A motor in air turns a wafer carrier in vacuum, below a heater. Design the shaft between them. Heights count from the lower bearing's underside.

- Two ball bearings, 8 × 16 × 5, at 0–5 and 49–54. The shaft hangs on the upper one's inner ring.
- Lip seal for Ø8 at −6 to −1; the housing's bore below it is 9.
- Motor coupling: bore 8, from 98 to 128, with a set screw at 105. The motor's own shaft comes down to 113.
- Carrier holder: bore 8, floor at −285, set screw at −278. It must not drop off if that screw loosens.
- Torque 0.6 N m, 1.5 at a stall; up to 40 rpm. Weight and air pressure pull down with 10 N.
- The lower end gets very hot; no coating or plating.
- 20 a year.

Everything it meets has a bore of 8, so this stays one plain rod, 397 long, from the holder's floor to 1 mm short of the motor's shaft. I use 316L, bare, for vacuum and heat.

It is ground to 7.98, which slides through seal, coupling and holder. Only the length from 0 to 54 is 8.005, a light press in the bearings.

A groove at 54 takes a retaining clip, which rests on the upper bearing and carries the 10 N. The groove's Ø5 core is the weakest section: a stall gives 16 × 1,500 / (π × 5³) = 61 MPa in shear, which 316L bears.

Each set screw gets a flat, cut 0.5 deep. The lower flat begins 3 above the shaft's end. If its screw loosens a little, the tip catches on the full diameter left below and the holder stays on. A screw that backs out by more than 0.5 would let it go, so it is checked at service.

Ends, groove and flats are cut first, and grinding comes last, so no burr reaches the seal.

The part in build123d (millimetres):

```python
"""Spindle. It stands upright, and the lower bearing's underside, the brief's zero, lies at z = 1530."""

from build123d import *

ARM_Z = 1210
E_CLIP = {5: (11, 0.7), 12: (23, 1.3)}  # DIN 6799, by the groove: outside, thickness
SLIP = 0.02
BEARING_PRESS = 0.005  # a journal's k5
SHAFT_CLIP = 5
HANDOVER = 25
STAGE_BEARING, DRIVE_FLAT = (8, 16, 5), 3.5  # bearing 688
SPINDLE_D = 8
SPINDLE_TOP = 1642
SPINDLE_BEARING_Z = (1530, 1579)
SPINDLE_CLIP_Z = SPINDLE_BEARING_Z[1] + STAGE_BEARING[2]
CARRIER_Z = ARM_Z + HANDOVER
BAYONET_Z = CARRIER_Z + 8
CENTRE = ((0, 0),)
CUT = Mode.SUBTRACT


def sketch_plane(axis, level):
    """The sketch's coordinates are (y, z) along "x", (x, z) along "y" and (x, y) along "z"; axis may be a plane."""
    if isinstance(axis, Plane):
        return axis.offset(level), axis.z_dir
    return {"x": (Plane.YZ.offset(level), (1, 0, 0)), "y": (Plane.XZ.offset(-level), (0, 1, 0)), "z": (Plane.XY.offset(level), (0, 0, 1))}[axis]


def boss(d, start, end, at=CENTRE, axis="z", mode=Mode.ADD, bore=0):
    plane, way = sketch_plane(axis, start)
    with BuildSketch(plane) as sketch:
        with Locations(*at):
            Circle(d / 2)
            if bore:
                Circle(bore / 2, mode=CUT)
    extrude(sketch.sketch, amount=end - start, dir=way, mode=mode)


def pad(w, h, start, end, at=CENTRE, axis="z", mode=Mode.ADD, r=0):
    plane, way = sketch_plane(axis, start)
    with BuildSketch(plane) as sketch:
        with Locations(*at):
            if r >= min(w, h) / 2:
                SlotOverall(max(w, h), min(w, h), rotation=90 * (h > w))
            elif r:
                RectangleRounded(w, h, r)
            else:
                Rectangle(w, h)
    extrude(sketch.sketch, amount=end - start, dir=way, mode=mode)


def pocket(w, h, start, end, at=CENTRE, axis="z", r=0):
    pad(w, h, start, end, at, axis, CUT, r)


def turned(profile, mode=Mode.ADD, at=Location()):
    """A profile of (radius, z), revolved about the z axis of at."""
    frame = Plane(at)
    with BuildSketch(Plane(frame.origin, frame.x_dir, -frame.y_dir)) as sketch:
        Polygon(*profile, align=None)
    revolve(sketch.sketch, Axis(frame.origin, frame.z_dir), mode=mode)


def disc(d, start, end, bore=0, edge=0.5):
    """A turned disc or ring with broken outer edges."""
    r = d / 2
    turned([(bore / 2, start), (r - edge, start), (r, start + edge), (r, end - edge), (r - edge, end), (bore / 2, end)])


def clip_groove(groove, z):
    """For an E-clip that stands on z."""
    boss(2 * groove, z - 0.05, z + E_CLIP[groove][1], mode=CUT, bore=groove)


def shaft_flat(x, start, end):
    pocket(4, 20, start, end, [(x + 2, 0)])


with BuildPart() as piece:
    disc(SPINDLE_D - SLIP, BAYONET_Z + 2, SPINDLE_TOP)
    boss(SPINDLE_D + BEARING_PRESS, SPINDLE_BEARING_Z[0], SPINDLE_CLIP_Z)
    clip_groove(SHAFT_CLIP, SPINDLE_CLIP_Z)
    shaft_flat(DRIVE_FLAT, BAYONET_Z + 5, BAYONET_Z + 13)  # its lower end keeps the carrier holder (BAYONET) from dropping
    shaft_flat(DRIVE_FLAT, SPINDLE_TOP - 12, SPINDLE_TOP)

result = piece.part
```
